The end switches of a rotary actuator need a magnet that turns with the shaft. The magnet is a disc, 3 mm across and 2 thick, and must circle at radius 9, facing up. Take heights from the lower face of the shaft's bearing. The shaft ends 4.5 below it, is 5 across and has one flat, 2 from the axis and 3.7 long, on the side away from the magnet. An M2 thread goes up into its end. The magnet's top should be 1 below the bearing face, and nothing may come higher. A plastic cap closes the space: 25.6 across inside, floor 10.2 down. The only load is the magnet's own inertia at up to 1,280 degrees a second. The lever must go on one way only, and a fitter must be able to take it off. 1,000 a year.

With almost no load and no need for strength, this can be ABS, which leaves the magnet's field alone. It is injection moulded in a two-part tool.

The hub is 7.6 mm across and 5 mm high. A D-shaped socket, 3.5 mm deep, takes the shaft's end, so the lever fits one way only. The socket's floor is 1.5 mm thick, with a 2.2 mm hole for an M2 screw from below.

An arm 3 mm wide and 1.8 mm thick leads to a boss of 5.4 mm at radius 9. The boss has a pocket of 3.1 mm, 2 mm deep, which leaves 0.1 mm for glue and sets the magnet flush with the top. Its outer edge reaches radius 11.7, about 1 mm clear of the cap.

The mould parts at the top face. Socket and pocket open there. The outside tapers by 1 degree and the socket by half a degree; the pocket and the screw hole are short and stay straight.

The part in CadQuery (millimetres):

```python
"""Magnet lever; z from its top face, which lies 1 below the lower face of the shaft's bearing."""

import math
import cadquery as cq

EDGE = 0.3
VANE_BEARING_BORE = 5  # 685 ZZ
FLAT_Y = 2  # from the axis to the shaft's flat, on the side away from the magnet, so that the lever goes on one way only
DRAFT = 1
ARM_HUB_D = 7.6
ARM_HUB_H = 5
ARM_SOCKET = 3.5
ARM_W = 3
ARM_T = 1.8
ARM_HOLE = 2.2
MAGNET_R, MAGNET_D, MAGNET_H, MAGNET_BOSS_D, MAGNET_BOSS_H, GLUE = 9, 3, 2, 5.4, 3.2, 0.1


def d_outline(plane, grow=0):
    """Draws the D of the shaft's end on the workplane, larger by grow all round."""
    r, flat = VANE_BEARING_BORE / 2 + grow, FLAT_Y + grow
    x = math.sqrt(r**2 - flat**2)
    return plane.moveTo(-x, -flat).lineTo(x, -flat).threePointArc((0, r), (-x, -flat)).close()


def shaft_socket():
    """The D-shaped hole for the end of the shaft."""
    floor = d_outline(cq.Workplane("XY", origin=(0, 0, -ARM_SOCKET)))
    mouth = d_outline(floor.workplane(offset=ARM_SOCKET), ARM_SOCKET * math.tan(math.radians(DRAFT / 2)))
    return mouth.loft(ruled=True)


lever = cq.Workplane("XY").center(0, MAGNET_R / 2).rect(ARM_W, MAGNET_R).extrude(-ARM_T, taper=DRAFT)
for y, d, h in ((0, ARM_HUB_D, ARM_HUB_H), (MAGNET_R, MAGNET_BOSS_D, MAGNET_BOSS_H)):
    lever = lever.union(cq.Workplane("XY", origin=(0, y, 0)).circle(d / 2).extrude(-h, taper=DRAFT))
lever = lever.cut(shaft_socket())
lever = (
    cq.Workplane("XY")
    .add(lever.val())
    .pushPoints([(0, 0)])
    .hole(ARM_HOLE)
    .pushPoints([(0, MAGNET_R)])
    .cskHole(MAGNET_D + GLUE, MAGNET_D + GLUE + 2 * EDGE, 90, MAGNET_H)
)

result = lever
```
